Heights here are from a boat hull's seam, close to the waterline. This part carries a spade rudder blade, whose top is 71 mm down, and turns it from a tiller whose 10 mm thick hub starts 32 mm up and has an M6 set screw at mid-height. It runs in two plastic bushes with bores of 14.15 mm, from 71 to 51 mm down and from 12 to 32 mm up, and through a lip seal below the upper one. When the boat surfs at 3 m/s the blade takes 170 N, 141 mm below the lower bush, and the servo can apply 6.5 N m. The blade must not drop off at sea, even if a screw slackens. It lives in salt water, and we need 12 a year.

The lower bush's edge is the critical section: 170 N × 0.141 m = 24 N m. A 14 mm round has a modulus of 269 mm³, so it sees 89 MPa. A 10 mm stock would see about 240 MPa, above the 205 MPa yield of annealed 316.

The stock is 316 bar, turned at both ends and ground along its shank for bushes and seal. It is 14 mm in diameter, which leaves 0.15 mm of play, and 192 mm long, from 147 mm down to 45 mm up.

The set screw's tip stands in a notch 8 mm high and 1.5 mm deep. If the screw loosens a little, the notch's upper edge still catches it and the rudder stays in the boat.

Two cross holes take 4 mm pins through the blade. They are 115 and 135 mm down, well below the bush, where the blade has taken over much of the bending.

The model, in CadQuery:

```python
"""Rudder stock. The tiller's screw stands in a notch, so that the rudder can't drop out even if it slackens."""

import cadquery as cq

STOCK_D = 14
STOCK_Z = (-147, 45)
BLADE_PIN = (4, 20)
BLADE_PINS_Z = (-115, -135)
TUBE_Z = (-69, 30)
BUSH_FLANGE = 2
TILLER_T = 10
STOCK_FLAT = 5.5
STOCK_NOTCH = 8
TILLER_Z = TUBE_Z[1] + BUSH_FLANGE

low, top = STOCK_Z
r = STOCK_D / 2
stock = (
    cq.Workplane("XZ")
    .polyline([(0, low), (r - 0.8, low), (r, low + 0.8), (r, top - 1.5), (r - 0.8, top), (0, top)])
    .close()
    .revolve(360, (0, 0, 0), (0, 1, 0))
)
notch = (
    cq.Workplane("XY")
    .box(r, STOCK_D, STOCK_NOTCH, centered=(False, True, True))
    .translate((STOCK_FLAT, 0, TILLER_Z + TILLER_T / 2))
)
pins = (
    cq.Workplane("XZ")
    .pushPoints([(0, z) for z in BLADE_PINS_Z])
    .circle(BLADE_PIN[0] / 2)
    .extrude(STOCK_D, both=True)
)

result = stock.cut(notch).cut(pins)
```
